At the end away from the motor, a flat linear axis needs a block that supports the ball screw but lets it grow in length. Each system has two; we build 240 a year.

Take y from the middle, z from the back, x from the face against the profile. The profile is 110 × 50. It has M5 threads at y ±47, z 6; M4 at y ±47, z 46; and reamed 4 mm holes at y ±37, z 5. Its cover has M4 at y ±20, z 46. The screw axis is at z 25. The bearing, 10 × 26 × 8, lies 4 to 12 mm inside the block, and the screw's end reaches 16.

Two dust strips, 12 wide, end here at y ±33.5. They need M3 threads under z 47, 3.5 mm inside the profile. Two 8 mm buffer stems, 8 long, sit at y ±20.5, z 38. When the axis stands upright, a bracket grips the block's back with two M6 at y ±22, 15 from the profile.

The screw's far bearing must be held radially and left free axially. Its 26 mm seat is 12.8 mm deep, so the bearing has 0.8 mm to move. An 18 mm relief, 20 deep, clears the screw's end.

The block is milled from 6061 and follows the profile's outline, 110 × 50, at 38 mm thick. The face with the seat also gets the pin holes, so both are cut in one holding and the bearing lines up with the profile. The pins are pressed in 6 mm deep.

Two lugs, 12 wide and 7 long, reach into the profile to hold the dust strips. They are part of the block, and also serve as metal stops behind the buffers.

Six counterbored screws hold profile and cover. The bracket's M6 threads enter the back on either side of the bearing's relief. Each side also has two M5 threads.

CAD program (FreeCAD, mm):

```python
"""Module idle block."""

import math

import FreeCAD as App
import Part
from FreeCAD import Vector

PITCH = {5: 0.8, 6: 1.0}
CLEARANCE = {4: 4.5, 5: 5.5}
DRILL_POINT = 140
LEAD_IN = 0.5
SMALL_DOWEL = 4
PRESS = 0.02
NX = Vector(-1, 0, 0)
PX = Vector(1, 0, 0)
UP = Vector(0, 0, 1)
DOWN = Vector(0, 0, -1)


def grid(xs, ys, zs):
    return [Vector(x, y, z) for x in xs for y in ys for z in zs]


def both(v):
    return (-v, v)


def flat(d, at, way, depth):
    """Cutters for like holes with a flat end. at: where they enter."""
    return [Part.makeCylinder(d / 2, depth, p, way) for p in at]


def taper(d, end_d, at, way, depth, start=0):
    """Cones that narrow from d to end_d, from start below the mouths."""
    return [Part.makeCone(d / 2, end_d / 2, depth, p + way * start, way) for p in at]


def drilled(d, at, way, depth):
    """Blind, with a drill point below the depth of full width."""
    tip = d / 2 / math.tan(math.radians(DRILL_POINT / 2))
    return flat(d, at, way, depth) + taper(d, 0, at, way, tip, depth)


def clear(m, at, way, depth, sunk, head_d):
    return flat(CLEARANCE[m], at, way, depth) + flat(head_d, at, way, sunk)


def tapped(m, at, way, grip):
    """Blind, for a screw that goes in by grip."""
    depth = round(grip + 1.6 * PITCH[m], 1)
    return flat(m, at, way, depth) + drilled(m - PITCH[m], at, way, depth + 1.7 * PITCH[m])


def seat(d, at, way, depth, lead=LEAD_IN):
    """A bored fit."""
    return flat(d, at, way, depth) + taper(d + 2 * lead, d, at, way, lead)


def pressed(d, at, way, depth):
    return seat(d - PRESS, at, way, depth, 0.3) + drilled(d - 0.2, at, way, depth + 0.5)


def slab(xs, ys, zs):
    """A box between three pairs of limits."""
    return Part.makeBox(xs[1] - xs[0], ys[1] - ys[0], zs[1] - zs[0], Vector(xs[0], ys[0], zs[0]))


FLOATING_D, FLOATING_W = 26, 8  # floating bearing: outside, width
FLOAT_SUNK, FLOAT_PLAY, FLOAT_POCKET = 4, 0.8, 20  # the floating bearing in the idle block
BUFFER_SUNK = 8
BRACKET_LOW = (22, 23)
MODULE_W = 110
MODULE_H = 50
MODULE_AXIS = 25
END_T = 38
ROW = 33.5  # rails from the middle
LIP_T = 2
REAR_PORTS = (47, 6)
FRONT_PORTS = (47, 46)
COVER_PORTS = (20, 46)
END_COUNTERBORE = 10
END_SUNK = 6
END_SIDE_X = 6.5
END_SIDE_TAPS = (16, 32)
END_PINS = (37, 5)  # pins that put the end blocks' bearings in line with the rails
DUST_W = 12
DUST_T = 1
LUG_L = 7
LUG_FOOT = 35
DUST_Z = MODULE_H - LIP_T - DUST_T
SMALL_BUFFER, SMALL_BUFFER_AT = 8, (20.5, 38)

holes = []

# M5 at the back, M4 at the front, M4 of the cover
for m, (y, z) in ((5, REAR_PORTS), (4, FRONT_PORTS), (4, COVER_PORTS)):
    holes += clear(m, grid([-END_T], both(y), [z]), PX, END_T, END_SUNK, END_COUNTERBORE)

holes += flat(SMALL_BUFFER, grid([0], both(SMALL_BUFFER_AT[0]), SMALL_BUFFER_AT[1:]), NX, BUFFER_SUNK)
holes += pressed(SMALL_DOWEL, grid([0], both(END_PINS[0]), END_PINS[1:]), NX, 6)
for t in (-1, 1):
    holes += tapped(5, grid([-END_SIDE_X], [t * MODULE_W / 2], END_SIDE_TAPS), Vector(0, -t, 0), 7)
holes += flat(3, grid([LUG_L / 2], both(ROW), [DUST_Z]), DOWN, DUST_Z - LUG_FOOT)  # M3, tapped through

# room for the screw's end, and the seat that the bearing slides in
axis = [Vector(0, 0, MODULE_AXIS)]
holes += flat(FLOATING_D - 8, axis, NX, FLOAT_POCKET)
holes += seat(FLOATING_D, axis, NX, FLOAT_SUNK + FLOATING_W + FLOAT_PLAY)

holes += tapped(6, grid([BRACKET_LOW[1] - END_T], both(BRACKET_LOW[0]), [0]), UP, 12)

block = slab((-END_T, 0), both(MODULE_W / 2), (0, MODULE_H))
for y in both(ROW):
    block = block.fuse(slab((0, LUG_L), (y - DUST_W / 2, y + DUST_W / 2), (LUG_FOOT, DUST_Z)))  # holds a dust strip

result = block.cut(holes).removeSplitter()
Part.show(result)
```
